Design the housing that carries a servo motor beside a ball screw and encloses the belt between them. From the screw's axis on the mounting face, the bearing support has M5 threads 26 and 37 mm toward the motor, 24 mm to each side, and a bearing cover 40 mm square, with corners of 5 mm radius, stands on it. The motor's axis is 105 mm away; its 60 mm face has a 50 mm pilot and four holes for M5 on a 70 mm circle. Both pulleys are 32 mm across their flanges, and the higher one ends 43 mm above the face. The closed belt, 15 mm wide and 3.8 mm thick, must be fitted over them and tensioned, and pulls with up to 265 N. A flat lid closes the top. One installation leaves an opening 72 mm wide and 71 mm of height. A cover lies there on the side away from the motor: its inside is 25 mm from the screw's axis, and slopes from 20.5 mm to each side until it is 19.8 mm away at 33 mm. 400 cases are needed each year.

Motor, screw and belt need one stiff floor, so I mill the case from a block of 6061-T6: 170 × 68 × 45 mm, with an 8 mm floor and mostly 4 mm side walls. The height leaves 2 mm between the higher pulley and the lid.

The motor hangs under the floor. Its pilot and its four screws sit in slots with 3 mm of travel, which set the belt's tension. That is too little to bring the closed belt over a flange, which takes about 7 mm. For fitting, the motor is therefore lowered until its pilot is out of the slot, and pushed toward the screw; the module's side leaves it 7.5 mm. A 41 mm square window clears the bearing cover.

The belt has to pass the screw pulley's flange during fitting. The case's nose therefore stays 4.5 mm away from the flange, against a belt of 3.8 mm. Elsewhere the walls thicken inward to hold the lid's five M4 threads. Inside corners have a radius of about 6 mm for the cutter. Outside, the nose ends 24 mm from the screw's axis, and its corners of 16 mm radius clear the sloping cover by 0.6 mm.

CAD program (CadQuery, mm):

```python
"""Belt case. The screw's axis is z; the motor hangs under the floor, in slots that tension the belt."""

import math
import cadquery as cq

PITCH = {3: 0.5, 4: 0.7, 5: 0.8, 6: 1, 16: 1.5}  # by thread size; M16 is a fine thread
CLEARANCE = {3: 3.4, 4: 4.5, 5: 5.5, 6: 6.6}
RETAINER_W = 40
MOTOR_OFFSET = 105
MOTOR_PILOT = 50
MOTOR_PCD = 70
CASE_W = 68
CASE_H = 45
CASE_FLOOR = 8
CASE_WALL = 4
CASE_NOSE = 24
CASE_TAIL = 146
CASE_R = 16
CASE_WAIST, TENSION_TRAVEL = 44, 3
CASE_SCREWS = [(x, s * 24) for x in (26, 37) for s in (-1, 1)]
LID_SCREWS = [(0, -27), (0, 27), (60, -28), (60, 28), (141, 0)]


def tapped(body, points, size, depth):
    return (
        body.pushPoints(points).hole(size, depth)
        .pushPoints(points).hole(size - PITCH[size], depth + 2 * PITCH[size])
    )


def polar(diameter, angles):
    return [(diameter / 2 * math.cos(math.radians(a)), diameter / 2 * math.sin(math.radians(a))) for a in angles]


MOTOR_SCREWS = polar(MOTOR_PCD, (45, 135, 225, 315))


def case_outline(height):
    return (
        cq.Workplane("XY", origin=((CASE_TAIL - CASE_NOSE) / 2, 0, 0))
        .box(CASE_TAIL + CASE_NOSE, CASE_W, height, centered=(True, True, False))
        .edges("|Z and <X").fillet(CASE_R)
        .edges("|Z and >X").fillet(6)
    )


window, room, waist = RETAINER_W + 1, CASE_W / 2 - CASE_WALL, CASE_WAIST / 2
half = [(-window / 2, waist), (8, waist), (22, room), (50, room), (55, waist + 1), (65, waist + 1), (70, room), (MOTOR_OFFSET + 32, room)]

pocket = (
    cq.Workplane("XY", origin=(0, 0, CASE_FLOOR))
    .polyline([(x, -y) for x, y in half] + half[::-1]).close()
    .extrude(CASE_H)
    .edges("|Z").fillet(6.2)
)
opening = cq.Workplane("XY").rect(window, window).extrude(CASE_FLOOR).edges("|Z").fillet(6.2)
motor_slots = (
    cq.Workplane("XY", origin=(MOTOR_OFFSET, 0, 0))
    .slot2D(TENSION_TRAVEL + MOTOR_PILOT + 0.2, MOTOR_PILOT + 0.2)
    .extrude(CASE_FLOOR)
    .pushPoints(MOTOR_SCREWS)
    .slot2D(TENSION_TRAVEL + CLEARANCE[5], CLEARANCE[5])
    .extrude(CASE_FLOOR)
)
screw_holes = cq.Workplane("XY").pushPoints(CASE_SCREWS).circle(CLEARANCE[5] / 2).extrude(CASE_FLOOR)

case = case_outline(CASE_H).cut(pocket).cut(opening).cut(motor_slots).cut(screw_holes)
top = case.copyWorkplane(cq.Workplane("XY", origin=(0, 0, CASE_H)))
result = tapped(top, LID_SCREWS, 4, 8)
```
